Carries a belt pulley on a splined drive shaft and lets it slide along.
- Datum: the belt's mid-plane.
- Shaft: steel, ISO 14, 6 × 16 × 20. It slides through the sleeve, up to 455 mm, when the arm moves.
- Pulley: bore 25 H7, from −17 to +12.5 mm. It must not slip at 18 N m.
- Two ball bearings, 25 × 37 × 7, at −24 to −17 and at +18 to +25. Their inner rings must be held on the sleeve.
- The belt pulls with up to 950 N across the axis. The shaft must see torque only.
- 250 rpm, dry and dusty, no regular greasing.
- 600 a year.

Steel sliding on a steel spline without grease would gall, so the sleeve is phosphor bronze. It is turned from bar and bored through, with a little stock left in the bore. Bore and splines are broached to size only once the pulley is pressed on: its grip closes the bore by about 0.01 to 0.03 mm, and a sliding fit of 16 H7/f7 may have only 0.016 mm of play. At 18 N m their flanks see about 18,100 / (9 × 6 × 49 × 1.9) = 3.6 MPa.

Outside, everything sits on 25 mm. The bearing seats are 0.01 over size. The pulley's seat is 0.05 over and grips it without a key, which the thin wall could not take: only 2.35 mm remain over the splines.

A 28 mm collar from +12.5 to +18 is the stop for the pulley on one side and a bearing on the other. A circlip groove outside each bearing keeps the stack together. With a bearing on both sides of the belt, its pull stays off the shaft. The mouths are chamfered 3 mm deep to lead the shaft in.

The model, in build123d:

```python
"""Spline sleeve. z = 0 is its end at -27; the belt's mid-plane lies at z = 27."""

from build123d import *

INNER_S = 4
GAP, MIDDLE_S, FIXED_S = 13, 8, 8
MIDDLE_T = INNER_S + GAP
MID_PLANE = MIDDLE_T + MIDDLE_S / 2
FIXED_T = MIDDLE_T + MIDDLE_S + GAP
BACK_T = FIXED_T + FIXED_S
ARM_BELT_W = 25
SPLINE_D = 20
SPLINE_CORE = 16
SPLINE_W = 4
DRIVE_HUB_D = 28
DRIVE_SEAT_D = 25
DRIVE_T = -6
DRIVE_L = 55
CLIP_D, CLIP_S = 23.9, 1.2  # DIN 471, 25 x 1.2
THIN_BEARING_W = 7
CHEEK_T = 2 * MID_PLANE - FIXED_T
CUT = Mode.SUBTRACT


def spin(profile, mode=Mode.ADD):
    """Revolves an outline of (radius, z) about the z axis."""
    revolve(Face(Wire.make_polygon([(r, 0, z) for r, z in profile])), Axis.Z, mode=mode)


def spline_section(play=0.0):
    """ISO 14, 6 x 16 x 20."""
    with BuildSketch() as section:
        for angle in (0, 60, 120):
            Rectangle(SPLINE_D + 2, SPLINE_W - play, rotation=angle + 30)
        Circle(SPLINE_D / 2 + (0.15 if play == 0 else 0), mode=Mode.INTERSECT)
        Circle(SPLINE_CORE / 2 - play / 2)
    return section.sketch


_hub, _collar, _shoulder = (t - DRIVE_T for t in (CHEEK_T, MID_PLANE + ARM_BELT_W / 2, BACK_T - THIN_BEARING_W))
CLIP_GROOVE = CLIP_S + 0.1
CLIP_ZS = (_hub - THIN_BEARING_W - CLIP_GROOVE, _shoulder + THIN_BEARING_W)
_ring_seat, _pulley_seat = DRIVE_SEAT_D / 2 + 0.005, DRIVE_SEAT_D / 2 + 0.025  # k6 under the bearings; t6 under the pulley, which holds 60 N m where 18 are asked
SLEEVE_OUTSIDE = [(_ring_seat - 0.5, 0), (_ring_seat, 0.5), (_ring_seat, _hub), (_pulley_seat, _hub + 1), (_pulley_seat, _collar), (DRIVE_HUB_D / 2, _collar),
                  (DRIVE_HUB_D / 2, _shoulder), (_ring_seat, _shoulder), (_ring_seat, DRIVE_L - 0.5), (_ring_seat - 0.5, DRIVE_L)]
SLEEVE_MOUTHS = [[(SPLINE_D / 2 + 0.5, z), (SPLINE_CORE / 2 - 0.5, z + way * (SPLINE_D - SPLINE_CORE + 2) / 2)] for z, way in ((0, 1), (DRIVE_L, -1))]

with BuildPart() as sleeve:
    spin([(0, 0), *SLEEVE_OUTSIDE, (0, DRIVE_L)])
    for z in CLIP_ZS:
        spin([(CLIP_D / 2, z), (DRIVE_SEAT_D, z), (DRIVE_SEAT_D, z + CLIP_GROOVE), (CLIP_D / 2, z + CLIP_GROOVE)], CUT)
    for mouth, throat in SLEEVE_MOUTHS:
        spin([(0, mouth[1]), mouth, throat, (0, throat[1])], CUT)
    extrude(spline_section(), DRIVE_L, mode=CUT)

result = sleeve.part
```
